A moulder's cast body stands on a steel plinth. A core opening in the body's end wall must be closed, and the same cover should mask the joint and the plinth's end below it.

Datum: the corner where the body's end wall, its rear wall and the plinth's top meet.

- The end wall is 190 mm wide. Its opening lies 35–155 mm forward of the datum and 50–210 mm above it.
- The end wall has casting draft: it falls back 3.6 mm from rear to front. The rear wall is flat, and 14 mm thick.
- The plinth is 78 mm high. It stands 8 mm out from the end wall and 5 mm out from the rear wall. Uprights under it continue its end face down to the base's foot, 170 mm below the datum.
- Most chips that fall from above must be kept out from behind the cover.
- Light duty, indoors, dusty; 360 a year.

The end wall has draft and the plinth sticks out below it, so neither gives a good seat. The rear wall is flat, and I fix the cover there: a flange bent round the corner takes two M5 screws, 160 mm apart.

The panel's inner face stands 10 mm off the end wall, which leaves 2 mm over the plinth. A flange along the top covers most of that gap against falling chips; up to 3.6 mm stays open toward the front, where the wall falls back. The rear flange stops 30 mm above the plinth, because the plinth also stands proud of the rear wall.

The screw holes are slots of 5.5 x 8.5 mm, lengthened by 3 mm away from the panel. At its rear end the top flange comes within 0.1 mm of the end wall, which is rough cast and can stand a millimetre or more proud. Round 5.5 mm holes would let the cover move only 0.25 mm, so a wall 1 mm proud would keep it off its screws. With the slots it can be set up to 3 mm further out where the wall needs it, which leaves up to 5 mm over the plinth. If only a spot of the wall is proud, the gap at the top flange grows as much, to 6.6 mm at most at the front; the flange still covers 10 of the 16.6 mm there.

The cover is 2 mm DC01 sheet, laser cut, bent twice and painted, which needs no tooling for 360 a year. The two flanges stop short of their common corner, so the bends don't run into each other.

The panel starts 240 mm above the plinth's top and ends 4 mm above the foot at the rear. Its lower edge slopes up toward the front but still covers the plinth's whole height.

The part in CadQuery (millimetres):

```python
"""End cover.

The origin lies 95 mm forward of the brief's datum and 240 mm above it.
x points from the end wall into the body, y to the rear and z up.
"""

import cadquery as cq

CLEARANCE = {3: 3.4, 4: 4.5, 5: 5.5, 6: 6.6, 8: 9, 10: 11, 12: 13.5, 16: 17.5}

FRONT_Y = 35
REAR_Y = 225
COVER_T = 2
END_COVER_OFF = 12
SET_OUT = 3  # the cover's travel on its screws, away from a proud end wall


def folded(plane, corner, across, down, t, length):
    """Sheet of thickness t, bent at the corner to an inside radius of t."""
    return (
        cq.Workplane(plane, origin=corner)
        .moveTo(across, 0)
        .lineTo(2 * t, 0)
        .tangentArcPoint((0, -2 * t), relative=False)
        .lineTo(0, -down)
        .lineTo(t, -down)
        .lineTo(t, -2 * t)
        .tangentArcPoint((2 * t, -t), relative=False)
        .lineTo(across, -t)
        .close()
        .extrude(length)
    )


half, off, drop = (REAR_Y - FRONT_Y) / 2, -END_COVER_OFF, 406

top = folded("XZ", (off, half - 6, 0), END_COVER_OFF, 20, COVER_T, 2 * half - 6)
plate = (
    cq.Workplane("YZ", origin=(off, 0, 0))
    .polyline([(-half, -10), (-half, 78 - drop), (half - 25, -drop), (half - 6, -drop), (half - 6, -10)])
    .close()
    .extrude(COVER_T)
)
flange = folded("XY", (off, half + COVER_T, -210), 32 - off, 10 + COVER_T, COVER_T, 200)  # fixing flange
screw_holes = (
    cq.Workplane("XZ", origin=(0, half + COVER_T, 0))
    .pushPoints([(20 + SET_OUT / 2, z) for z in (-30, -190)])
    .slot2D(CLEARANCE[5] + SET_OUT, CLEARANCE[5])
    .extrude(COVER_T)
)

result = top.union(plate).union(flange).cut(screw_holes)
```
